A child switches a toy quadcopter on and off with this button, which passes the finger's push to a small switch on the circuit board. Heights are from the top of the switch's plunger, on its axis.

- Plunger: 1.8 mm across, 0.25 mm travel, 2 N. It also returns the button.
- Cover panel above: its underside is 4.07 mm up at the lowest point near the hole, its top 5.3 mm up. The hole is straight, 5.15 mm across.
- Below the panel, the tray that carries it has a bore of 5.9 mm. The button goes in from that side before the panel group is fitted.
- It must not fall out when the aircraft is upside down.
- No build-up of tolerances may hold the switch down.
- It must still stand above the panel when pressed.

Going in from below and staying in when inverted calls for a flange under the panel. The button is one ABS moulding: cap, flange and stem.

The stem narrows from 1.6 to 1.4 mm and rests on the plunger. The 5.7 mm flange is 1 mm thick and its top lies 3.67 mm up. That leaves 0.4 mm of free lift under the panel, so a tall stack of parts cannot press the switch.

The cap ends 6.0 mm up, 0.7 mm above the panel, and still stands 0.45 mm proud after the 0.25 mm stroke. It tapers from 4.9 to 4.82 mm with a 0.55 mm rounded edge. In the straight hole that leaves at least 5.15 - 4.9 = 0.25 mm across, so the cap slides freely at ordinary moulding tolerances.

A flat on the flange, 2.55 mm from the axis, takes the gate, whose scar then stays inside the bore.

The model, in CadQuery:

```python
"""Power button. A flanged cap with a stem down to the switch.

z is measured from the floor under the aircraft; the top of the switch's plunger is at z = 17.7.
"""

import cadquery as cq

WALL = 1
BUTTON_D = 4.9
BUTTON_TOP = 23.7
BUTTON_EDGE = 0.55
BUTTON_FLANGE_D, BUTTON_FLAT, BUTTON_STEM_D = 5.7, 2.55, 1.6  # the flat takes the gate
BUTTON_FLOAT = 0.4  # free lift, so that no stack of tolerances holds the switch down
BUTTON_FLANGE_TOP = 21.77 - BUTTON_FLOAT
BOARD_T, BOARD_Z = 0.8, 15
BOARD_TOP = BOARD_Z + BOARD_T
SWITCH_H = 1.9


def turned(*profile):
    """The solid that a profile of (radius, z) points sweeps about z."""
    return cq.Workplane("XZ").polyline(profile).close().revolve(360, (0, 0, 0), (0, 1, 0))


radius, flange, stem = BUTTON_D / 2, BUTTON_FLANGE_TOP - WALL, BUTTON_STEM_D / 2
button = turned((0, BOARD_TOP + SWITCH_H), (stem - 0.1, BOARD_TOP + SWITCH_H), (stem, flange), (stem, flange + 0.6),
                (radius - WALL + 0.15, flange + 0.6), (radius - WALL + 0.2, flange),
                (BUTTON_FLANGE_D / 2, flange), (BUTTON_FLANGE_D / 2 - 0.02, BUTTON_FLANGE_TOP), (radius, BUTTON_FLANGE_TOP),
                (radius - 0.04, BUTTON_TOP), (0, BUTTON_TOP))
button = button.faces(">Z").edges().fillet(BUTTON_EDGE)
button = button.cut(
    cq.Workplane("XZ", origin=(0, -BUTTON_FLAT, flange)).rect(2 * BUTTON_FLANGE_D, 4 * WALL).extrude(WALL)
)

result = button
```
